- Job: gather the light of an infrared remote from all round and send it down to one receiver in the nose of a robot vacuum cleaner.
- Datum: the flat top of the round turret it stands on, z up.
- Turret: 20.6 mm across, with a central bore of 14.1.
- Below: the robot's fixed top plate, its upper face at z −4. Its front edge lies 1.2 mm behind the turret's axis, and has an open notch of 7 mm radius about that axis for the light. The turret and the receiver's board are parts of the bumper, and a knock pushes both back by up to 3.5 mm, the turret over this plate and the board under it.
- Receiver: on the turret's axis, on a board whose top is at z −17.9.
- Above: an opaque cap 20.6 across, resting at z 5.3, with a round spigot 16.9 across that reaches 1.6 down.
- The remote is held by hand 3 m away, so its light arrives from about 10 to 20° above level.
- The part is in view, and meets dust, fingers and knocks against furniture.
- 100,000 a year.

Light comes in sideways and has to leave downward. I use a clear disc with a conical hollow in its top, sloped at 45°. Clear polycarbonate reflects fully from about 39° of incidence, so the polished cone works as a mirror without plating. Light from above level hits it more obliquely still, and leaves leaning toward the axis, where the receiver is.

The cone runs from 3 mm radius at its flat floor to 6.3 at the top. A flat window of 5.4 radius lies under it, with 1.5 mm of plastic between the two floors.

A 14 mm spigot enters the turret by 3.3 mm and is bonded there. The outside continues the turret at 20.6. On top, a recess 17 across and 1.8 deep takes the cap's spigot. PC also stands knocks better than acrylic. Every face can be reached from above or below, so a two-part mould forms it.

The part in build123d (millimetres):

```python
"""Receiver lens. Its conical hollow throws infrared light from all round down onto the receiver.

Here z = 0 is the floor under the robot; the turret's top, the brief's datum, lies at z = 69.5 (TURRET_Z).
"""

import math
from build123d import *

THIN = 1.5
PLATE_Z = 65.5
TURRET_R = 10.3
TURRET_Z = 69.5
LENS_TOP = 74.8
LENS_SPIGOT_R = 7
CAP_SPIGOT_R = 8.5
LENS_CONE, LENS_FLAT_R = 45, 3  # the slope and the floor of the lens's polished hollow


def figure(points):
    """A polygon; a third number rounds that corner."""
    with BuildSketch() as outline:
        Polygon(*[point[:2] for point in points], align=None)
        for x, y, radius in (point for point in points if len(point) == 3):
            fillet(outline.vertices().sort_by_distance((x, y, 0))[0], radius)
    return outline.sketch


def turn(profile, about=(0, 0), mode=Mode.ADD):
    """Revolves a profile of (radius, z) about an upright axis."""
    revolve((Pos(*about) * Plane.XZ.location * figure(profile)).faces(), Axis((*about, 0), (0, 0, 1)), mode=mode)


foot, floor, seat = PLATE_Z + 0.7, TURRET_Z + 0.2, LENS_TOP - 1.8
mouth = LENS_FLAT_R + (seat - floor) / math.tan(math.radians(LENS_CONE))
with BuildPart() as lens:
    turn([(0, foot + 2), (LENS_SPIGOT_R - 1.6, foot + 2), (LENS_SPIGOT_R - THIN, foot), (LENS_SPIGOT_R - 0.3, foot), (LENS_SPIGOT_R, foot + 0.4), (LENS_SPIGOT_R, TURRET_Z),
          (TURRET_R, TURRET_Z), (TURRET_R - 0.1, LENS_TOP), (CAP_SPIGOT_R, LENS_TOP), (CAP_SPIGOT_R, seat), (mouth, seat), (LENS_FLAT_R, floor), (0, floor)])

result = lens.part
```
